Staff must see 200 mm wafers through this cover, which stands over their cassette on a load port. From the port's plate and the pod's centre, the cassette's top is at 223.7 mm. Port guides leave 283.42 × 292.96 mm round the rim; the door inside it measures 261.4 × 270.8 mm. Latch tips 5 mm wide press down with 10 N each at 6 mm height, through front and back, at x = ±57.5 and ±72.5 mm. The door's lip seal lies at 19.8 mm and must be bent by 1.6 mm. A lifting plate on posts at (±52, ±48) mm pulls with 100 N. Two handles, screwed down at (±115, ±120) mm with grips 142.5 mm out, pull with 50 N each. Under the roof, at 237 mm, hang a wafer retainer on two M5 screws at (±79, 113) mm and a hold-down for the cassette on three 4 mm studs at (±75, −120) and (0, −70) mm. Two orientation pins on the door, 5 mm thick, reach up through the rim at (±124.7, −129.4) mm. No screw may pierce the cover. Drying is at 60 °C. 10,000 a year.

Clear PC, moulded in a polished tool, gives sight and toughness in one piece. The wall is 3.2 mm, with 0.6° of draft to keep room inside.

The rim measures 282.8 × 292.2 mm. Its inner skirt is 2.8 mm thick and leaves the door 0.8 mm a side. Eight windows, 8 mm square with sills at 6 mm, take the latch tips; two slides form them. Inside the shoulder a knife edge comes down to 18.2 mm and bends the seal by the 1.6 mm asked.

Recesses in the sides give 27 mm for the fingers behind the grips. Corner recesses have ledges at 138 mm, with pillars up to 171 mm for the handles. All recesses open upward, so they need no slide.

The roof's middle is sunk by 5 mm and ribbed between the lifting posts. Every screw boss is blind, and those for the posts run on inside the roof to give the thread depth.

The part in CadQuery (millimetres):

```python
"""Dome."""

from math import dist, radians, tan
import cadquery as cq

DRAFT, RIB_DRAFT = 1, 0.5
PLAY = 0.3  # of moulded running fits


def pair(x, y):
    return [(x, y), (-x, y)]


def four(x, y):
    return pair(x, y) + pair(x, -y)


LONGER = 9.4
RIM, RIM_R = 141.4, 22  # inside the port's guides, 283.42 x 292.96
DOOR, DOOR_R = 130.7, 13.5  # within the port door, 261.86 x 271.42
LEAD_IN = 1.2
WALL, ROOF, EDGE_R, DOME_DRAFT = 3.2, 251, 5.5, 0.6
DOME, DOME_R = 128.4, 24  # outside, at the shoulder
SHOULDER, RIM_TOP = 20, 23
DOOR_GAP, SKIRT, RIM_WALL, RIM_RIB = 0.8, 2.8, 2.4, 1.7
FRONT_RIBS, SIDE_RIBS = (0, 65, 108), (0, 68, 117)
LATCH_X, TIP_PITCH = FRONT_RIBS[1], 15
WINDOW_W, WINDOW_H, SILL = 8, 8, 6
GUSSET_H, GUSSET_W, GUSSET_T = 15, 8, 2
EYE, CORNER_LEDGE, CORNER_R = (115, 120), 138, 11  # the corner recesses take the handles' eyes
RECESS_X, RECESS_Y, RECESS_LEDGE, RECESS_R, LEDGE_R = 115.5, 60, 129, 8, 4  # room for the fingers behind the grips
POSTS, BOSS_TOP, BOSS_D = four(52, 48), 254, 10.5  # the flange's posts
FIELD, FIELD_Z, ROOF_RIB = (148, 222), 246, 1.9  # the sunk middle of the roof
PAD = 237  # inner end of the roof's bosses
HANGER, HANGER_BOSS_D, THREAD_Z = (79, 113), 11.5, PAD + 2  # the retainer's screws
STUDS, STUD_D, STUD_L = [*pair(75, -120), (0, -70)], 4, 9.5  # the hold-down's studs
GATE_CAP_D = 20
BEAD_W, BEAD_H = 1.8, 1.8  # the dome's knife edge
KEYS = pair(124.7, -129.4)
KEY_D = 5
POST_SEAT = 285.5
EYE_SEAT = 174.5
EYE_FLOOR = 171
FLANGE_SCREW, HANDLE_SCREW = (4.2, 45, 8, 3.5, 3.4, 0.8), (4.2, 19, 8, 3.5, 3.4, 0.8)
HANGER_SCREW = (5, 16, 9.5, 3.7, 0.6, 3.8)
PILOT = 3.8
CLEAR = 4.9


def drafted(sketch, wide, narrow, angle=DRAFT):
    """The sketch at height wide, drawn in by the draft toward height narrow."""
    prisms = cq.Workplane("XY").placeSketch(sketch).extrude(abs(narrow - wide), taper=angle)
    if narrow < wide:
        prisms = prisms.mirror("XY")
    return prisms.translate((0, 0, wide))


def peg(d, wide, narrow, angle=DRAFT, at=((0, 0),)):
    return drafted(cq.Sketch().push(at).circle(d / 2), wide, narrow, angle)


def block(length, width, wide, narrow, angle=RIB_DRAFT, at=((0, 0),)):
    return drafted(cq.Sketch().push(at).rect(length, width), wide, narrow, angle)


def rounded(length, width, radius):
    return cq.Sketch().rect(length, width).vertices().fillet(radius).reset()


def outline(half, radius, grow=0):
    return rounded(2 * (half + grow), 2 * (half + grow) + LONGER, radius + grow)


def band(inner, outer, wide, narrow, angle=DRAFT):
    """A ring that runs parallel with the dome's foot, from inner to outer outside it."""
    shrink = abs(narrow - wide) * tan(radians(angle))
    ring = drafted(outline(DOME, DOME_R, outer), wide, narrow, angle)
    return ring.cut(drafted(outline(DOME, DOME_R, inner + shrink), narrow, wide, angle))


def recess(x, y, length, width, radius, ledge, inset):
    """The steel that forms a recess of the dome, open upward; x, y is its inner corner on the ledge."""
    grow = inset + (ROOF + 10 - ledge) * tan(radians(DOME_DRAFT))
    plan = rounded(length + 2 * grow, width + 2 * grow, radius + grow)
    steel = (
        drafted(plan, ROOF + 10, ledge - inset, DOME_DRAFT)
        .faces("<Z").edges().fillet(LEDGE_R + inset)
        .translate((x + length / 2, y + width / 2, 0))
    )
    return steel.union(steel.mirror("YZ"))


def dome_body(inset):
    """The dome's outside, or with inset = WALL the room in it."""
    corner = recess(EYE[0] - CORNER_R, EYE[1] - CORNER_R, 60, 60, CORNER_R, CORNER_LEDGE, inset)
    side = recess(RECESS_X, -RECESS_Y, 60, 2 * RECESS_Y, RECESS_R, RECESS_LEDGE, inset)
    body = (
        drafted(outline(DOME, DOME_R, -inset), SHOULDER, ROOF - inset, DOME_DRAFT)
        .cut(corner)
        .cut(corner.rotate((0, 0, 0), (0, 0, 1), 180))
        .cut(side)
    )
    # the recesses' edges on the outer walls, which all stand on the shoulder
    body = (
        body.faces().filter(lambda f: f.BoundingBox().zmin < SHOULDER + 1)
        .edges().filter(lambda e: 100 < e.Center().z < ROOF - inset - 1)
        .fillet(EDGE_R - inset)
    )
    body = body.faces(">Z").edges().fillet(EDGE_R - 0.5 - inset)
    field = rounded(FIELD[0] + 2 * inset, FIELD[1] + 2 * inset, 5 + inset)
    body = body.cut(drafted(field, ROOF - inset, FIELD_Z - inset, 5))
    return (
        body.faces(cq.selectors.NearestToPointSelector((0, 0, FIELD_Z - inset)))
        .edges().fillet(0.8 + inset)
    )


def windows():
    """The four latch windows through the back of the rim."""
    inner, flare = DOOR + LONGER / 2, 12 * tan(radians(RIB_DRAFT))
    panes = [(x + tip, SILL + WINDOW_H / 2) for x in (LATCH_X, -LATCH_X) for tip in (TIP_PITCH / 2, -TIP_PITCH / 2)]
    return (
        cq.Workplane("XZ", origin=(0, inner + 12, 0))
        .pushPoints(panes)
        .rect(WINDOW_W + 2 * flare, WINDOW_H + 2 * flare)
        .extrude(12, taper=RIB_DRAFT)
    )


# rim: a skirt round the door, tied by ribs to an outer wall at the front and back
dome = (
    drafted(outline(RIM, RIM_R), SHOULDER, 0, RIB_DRAFT)
    .union(drafted(outline(RIM, RIM_R), SHOULDER, RIM_TOP))
    .faces(">Z").edges().fillet(1.5)
)
pockets = (
    outline(RIM, RIM_R, -RIM_WALL)
    .rect(2 * RIM + 4, 2 * SIDE_RIBS[-1])
    .clean()
    .face(outline(DOOR, DOOR_R, DOOR_GAP + SKIRT), mode="s")
    .push({at for x in FRONT_RIBS for at in pair(x, 0)})
    .rect(RIM_RIB, 3 * RIM, mode="s")
    .reset()
    .push({(0, side * y) for y in SIDE_RIBS for side in (1, -1)})
    .rect(3 * RIM, RIM_RIB, mode="s")
    .reset()
)
dome = (
    dome.cut(drafted(pockets, 0, SHOULDER, RIB_DRAFT))
    .cut(drafted(outline(DOOR, DOOR_R, DOOR_GAP), 0, SHOULDER, RIB_DRAFT))
    .cut(drafted(outline(DOOR, DOOR_R, DOOR_GAP + LEAD_IN), 0, 3, 30))  # lead-in for the door
    .cut(windows())
    .cut(windows().rotate((0, 0, 0), (0, 0, 1), 180))
    .cut(peg(KEY_D + 1.2, RIM_TOP, SHOULDER, at=KEYS))
)

# shell, with gussets over the latches and pillars for the handles
around_foot = cq.selectors.BoxSelector(
    (-DOME - 1, -DOME - LONGER / 2 - 1, RIM_TOP - 0.1),
    (DOME + 1, DOME + LONGER / 2 + 1, RIM_TOP + 0.1),
    boundingbox=True,
)
dome = (
    dome.union(dome_body(0))
    .edges(around_foot).filter(lambda e: e.Length() > 25)  # not the key holes
    .fillet(1.2)
)
foot = DOME + LONGER / 2 - 1
fin = (
    cq.Workplane("YZ")
    .polyline([(foot, RIM_TOP), (foot + GUSSET_W, RIM_TOP), (foot + 2, RIM_TOP + GUSSET_H), (foot, RIM_TOP + GUSSET_H)])
    .close()
    .extrude(GUSSET_T, both=True)
    .intersect(block(GUSSET_T, 3 * RIM, RIM_TOP, RIM_TOP + GUSSET_H))
)
for x, side in four(LATCH_X, 1):
    dome = dome.union(fin.rotate((0, 0, 0), (0, 0, 1), 90 - 90 * side).translate((x, 0, 0)))
dome = (
    dome.union(peg(BOSS_D + 0.3, CORNER_LEDGE - WALL, EYE_FLOOR, RIB_DRAFT, at=four(*EYE)))
    .edges()
    .filter(
        lambda e: abs(e.Center().z - CORNER_LEDGE) < 0.1
        and dist((abs(e.Center().x), abs(e.Center().y)), EYE) < BOSS_D / 2
    )
    .fillet(1.2)
)
dome = dome.cut(dome_body(WALL))
dome = dome.union(band(-WALL, BEAD_W - WALL, SHOULDER, SHOULDER - BEAD_H, 15))  # knife edge
floor = EYE_SEAT - HANDLE_SCREW[1] - 1
dome = (
    dome.cut(peg(PILOT, EYE_FLOOR, floor, RIB_DRAFT, at=four(*EYE)))
    .cut(peg(5, CORNER_LEDGE - 2 * WALL, floor - 2.5, RIB_DRAFT, at=four(*EYE)))
    .cut(peg(CLEAR, EYE_FLOOR, EYE_FLOOR - 1, 30, at=four(*EYE)))
)

# roof: ribs across the sunk field, and blind bosses for flange, retainer and hold-down
post_x, post_y = POSTS[0]
dome = (
    dome.union(block(ROOF_RIB, 2 * post_y, FIELD_Z, ROOF, at=pair(post_x, 0)))
    .union(block(FIELD[0] + 1, ROOF_RIB, FIELD_Z, ROOF, at=[(0, -post_y), (0, post_y)]))
    .union(peg(GATE_CAP_D, FIELD_Z, BOSS_TOP, 20))  # hollow cap for the sprue
    .cut(peg(GATE_CAP_D - 1.5 * WALL, FIELD_Z - WALL, BOSS_TOP - WALL, 20))
)
dome = (
    dome.union(peg(BOSS_D, FIELD_Z, BOSS_TOP, at=POSTS))
    .union(peg(BOSS_D, FIELD_Z - WALL, PAD, at=POSTS))
    .cut(peg(PILOT, BOSS_TOP, POST_SEAT - FLANGE_SCREW[1] - 0.8, RIB_DRAFT, at=POSTS))
    .cut(peg(CLEAR, BOSS_TOP, BOSS_TOP - 1, 30, at=POSTS))
)
dome = (
    dome.union(peg(HANGER_BOSS_D, ROOF, BOSS_TOP, at=pair(*HANGER)))
    .union(peg(HANGER_BOSS_D, ROOF - WALL, PAD, at=pair(*HANGER)))
    .cut(peg(HANGER_SCREW[0] + 2 * PLAY, PAD, THREAD_Z, at=pair(*HANGER)))
    .cut(peg(HANGER_SCREW[0], THREAD_Z, ROOF, 0, at=pair(*HANGER)))
)
dome = (
    dome.union(peg(STUD_D + 5, ROOF - WALL, PAD, at=STUDS[:2]))
    .union(peg(STUD_D + 5, FIELD_Z - WALL, PAD, at=STUDS[2:]))
    .union(peg(STUD_D + 5, FIELD_Z, ROOF - 1.5, at=STUDS[2:]))
    .cut(peg(STUD_D, PAD, PAD + STUD_L + 0.6, RIB_DRAFT, at=STUDS))
)

result = dome
```
